- Closes each end of a servo rotor's magnet pack and offers metal that can be cut away to balance it at 3000 rpm.
- Datum: the end face of the pack, on the shaft axis.
- Shaft: seat 28.00 mm. At the rear, a shaft collar 31 mm across stands 6 mm from the pack; the ring fills this space.
- Pack: steel core 36.4 mm across; magnets reach 42.4 mm and are glued to the ring's face. At one end, four pegs stand 0.25 mm out of the core, within 33.8 mm diameter.
- Stator bore: 44 mm; the rotor is slid in through it.
- The ring must not carry the magnets' flux.
- One design for both ends; 40,000 a year.

Steel would short the magnets at their ends, and aluminium has a third of brass's density, so balancing would need larger cuts. Free-cutting brass is heavy, non-magnetic and quick to turn and part off from tube.

The ring is 42 mm across. Inside its chamfer that backs about four fifths of the magnet face, and it leaves 1 mm a side to the stator bore. Its 6 mm thickness sets the pack against the collar. There is about 7 mm of metal between bore and rim; a 4 mm hole drilled 4 mm deep at 18 mm radius, where the drill clears the collar by 0.5 mm, removes 0.43 g, a correction of 7.7 g mm.

The bore is 28.04 mm, a sliding fit with room for adhesive. One face has a recess 34.4 mm across and 0.4 deep, which clears the pegs so that the ring lies flat on the pack. At the other end of the rotor the recess does no harm, so one ring serves both. Edges have 0.5 mm chamfers.

The part in CadQuery (millimetres):

```python
"""Balance ring."""

import cadquery as cq

LEAD_IN = 0.5
CORE_SEAT_D = 28
RING_D, RING_T, RING_RECESS, SEAT_PLAY = 42, 6, (34.4, 0.4), 0.04  # bonded to the shaft; the recess clears the pack's pegs


def turned(profile):
    """A body of revolution about z through points (radius, z)."""
    return cq.Workplane("XZ").polyline(profile).close().revolve(360, (0, 0, 0), (0, 1, 0))


r, c, recess, deep = (CORE_SEAT_D + SEAT_PLAY) / 2, LEAD_IN, RING_RECESS[0] / 2, RING_RECESS[1]
ring = turned([(r + c, deep), (recess, deep), (recess + deep, 0), (RING_D / 2 - c, 0), (RING_D / 2, c), (RING_D / 2, RING_T - c), (RING_D / 2 - c, RING_T), (r + c, RING_T),
               (r, RING_T - c), (r, deep + c)])

result = ring
```
